Please draw the shaft that joins a small brushless motor to a strain wave gear. It turns at 3,060 rpm and passes 0.19 N m at most. Positions are in mm, forward from the rear face of the front bearing.

- Front bearing 686: bore 6, from 0 to 5; its inner ring is 8.2 across.
- Wave generator: bore 5.99, from 5 to 14.5, pressed on from the front.
- Rear bearing 685: bore 5, from −23.5 to −18.5; inner ring 6.9 across.
- Rotor: bore 10, from −17.5 to −6.5, slid on from the rear.
- Magnet holder: bore 4.02, front end at −25.5. The magnet begins at −30.

Both bearings are preloaded toward the front through the shaft. The motor's air gap is 0.35 mm, and the encoder reads the magnet's rotation, so everything must run true. The shaft lives indoors, beside grease. We need 1,500 a year.

Running true matters more here than strength. At the 5.7 mm neck between rotor and gear, 0.19 N m gives only 16 × 190 / (π × 5.7³) = 5 N/mm². Tempered 42CrMo4 bar is turned, and all seats are then ground in one holding, between centres. With plain ends, the seats on either side of the collar would need a holding each, and the second would add its own runout. So each end has a 60° centre hole, 1 mm in the drill and 2.12 mm at the mouth, which fits within the 3.4 mm flat on the tail's end.

The diameters step down from a 12 mm collar toward both ends, so each piece slides on from its own side. The rotor stops against the collar; its 9.96 seat leaves 0.02 all round for adhesive. Shoulders of 8 and 6.5 mm stop the bearings and stay inside their inner rings.

One 6 mm seat, 14.5 long, serves the front bearing and the wave generator. Its limits of 0 to +0.005 give both their grip.

The 4 mm tail is 4 long and ends 0.5 short of the magnet. A relief 0.8 wide and 0.15 deep at each seat's shoulder lets the wheel run out and the mating piece sit flat.

The model, in build123d:

```python
"""Motor shaft, with its rear end at z = 0 and z forward. The brief's zero, the rear face of the front bearing, is at z = 29.5."""

import math
from build123d import *

CAP_H = 17
HOUSING_H = 24
FLANGE_T = 2.5
RING_H = 10
OUTPUT_PROUD = 3
HUB_SUNK = 1
Z_HOUSING = CAP_H
Z_FLANGE = Z_HOUSING + HOUSING_H
Z_RING = Z_FLANGE + FLANGE_T
Z_OUTPUT = Z_RING + RING_H + OUTPUT_PROUD
Z_HUB = Z_OUTPUT - HUB_SUNK
EDGE = 0.3
LEAD_IN = 0.5
BOND_GAP = 0.04
FRONT_BORE = 6
BEARING_W = 5
STACK = 10
ROTOR_BORE = 10
ROTOR_L = 11
STATOR_SEAT_H = (HOUSING_H + STACK) / 2
Z_STATOR = Z_HOUSING + STATOR_SEAT_H - STACK
Z_ROTOR = Z_STATOR - (ROTOR_L - STACK) / 2
PLATE_T = 3
REAR_BORE = 5
PLATE_H = 8.5
Z_PLATE = Z_HOUSING - PLATE_T
Z_REAR_BEARING = Z_PLATE + PLATE_H - BEARING_W
SHAFT_L, TAIL_D, TAIL_L = 44, 4, 4
REAR_SHOULDER_D, COLLAR_D, COLLAR_T, FRONT_SHOULDER_D = 6.5, 12, 1.5, 8
RELIEF_W, RELIEF_H = 0.8, 0.15
CENTRE_D, CENTRE_MOUTH, CENTRE_DEPTH, CENTRE_TIP = 1, 2.12, 2.3, 2.6  # depths to the end of the drilled wall and to the drill's point
Z_SHAFT = Z_HUB - SHAFT_L


def chamfered(corners):
    """A half section's (diameter, z) points, from corners (diameter, z) and (diameter, z, chamfer)."""
    points = []
    for k, (d, z, *size) in enumerate(corners):
        for other in (corners[k - 1], corners[(k + 1) % len(corners)]) if size else ():
            share = size[0] / math.hypot((other[0] - d) / 2, other[1] - z)
            points.append((d + (other[0] - d) * share, z + (other[1] - z) * share))
        points += [] if size else [(d, z)]
    return points


def half_section(corners):
    """The sketch that a round piece is revolved from."""
    with BuildSketch(Plane.XZ) as sketch:
        with BuildLine():
            Polyline([(d / 2, z) for d, z in chamfered(corners)], close=True)
        make_face()
    return sketch.sketch


def ring_section(bore, outside, z0, z1, edge=0):
    size = (edge,) if edge else ()
    return half_section([(bore, z0, *size), (outside, z0, *size), (outside, z1, *size), (bore, z1, *size)])


REAR_SHOULDER_AT, FRONT_SHOULDER_AT = Z_REAR_BEARING + BEARING_W - Z_SHAFT, Z_FLANGE - Z_SHAFT
ROTOR_AT = Z_ROTOR - Z_SHAFT
COLLAR_AT = ROTOR_AT + ROTOR_L
ROTOR_SEAT_D = ROTOR_BORE - BOND_GAP
SHAFT_SECTION = [
    (0, 0), (TAIL_D, 0, EDGE), (TAIL_D, TAIL_L), (REAR_BORE, TAIL_L, 0.2), (REAR_BORE, REAR_SHOULDER_AT), (REAR_SHOULDER_D, REAR_SHOULDER_AT), (REAR_SHOULDER_D, ROTOR_AT),
    (ROTOR_SEAT_D, ROTOR_AT, LEAD_IN), (ROTOR_SEAT_D, COLLAR_AT), (COLLAR_D, COLLAR_AT), (COLLAR_D, COLLAR_AT + COLLAR_T, EDGE), (FRONT_SHOULDER_D, COLLAR_AT + COLLAR_T),
    (FRONT_SHOULDER_D, FRONT_SHOULDER_AT), (FRONT_BORE, FRONT_SHOULDER_AT), (FRONT_BORE, SHAFT_L, LEAD_IN), (0, SHAFT_L)]
SHAFT_RELIEFS = [(TAIL_D, TAIL_L - RELIEF_W), (REAR_BORE, REAR_SHOULDER_AT - RELIEF_W), (ROTOR_SEAT_D, COLLAR_AT - RELIEF_W), (FRONT_BORE, FRONT_SHOULDER_AT)]
CENTRE_CONE = (CENTRE_MOUTH - CENTRE_D) / 2 / math.tan(math.radians(60 / 2))
CENTRE_SECTION = [(0, 0), (CENTRE_MOUTH, 0), (CENTRE_D, CENTRE_CONE), (CENTRE_D, CENTRE_DEPTH), (0, CENTRE_TIP)]  # depths from the shaft's end

with BuildPart() as shaft:
    revolve(half_section(SHAFT_SECTION), Axis.Z)
    for d, z in SHAFT_RELIEFS:
        revolve(ring_section(d - 2 * RELIEF_H, d + 1, z, z + RELIEF_W), Axis.Z, mode=Mode.SUBTRACT)
    for end in (0, SHAFT_L):  # centre holes, so that all seats are ground in one holding
        revolve(half_section([(d, abs(end - z)) for d, z in CENTRE_SECTION]), Axis.Z, mode=Mode.SUBTRACT)

result = shaft.part
```
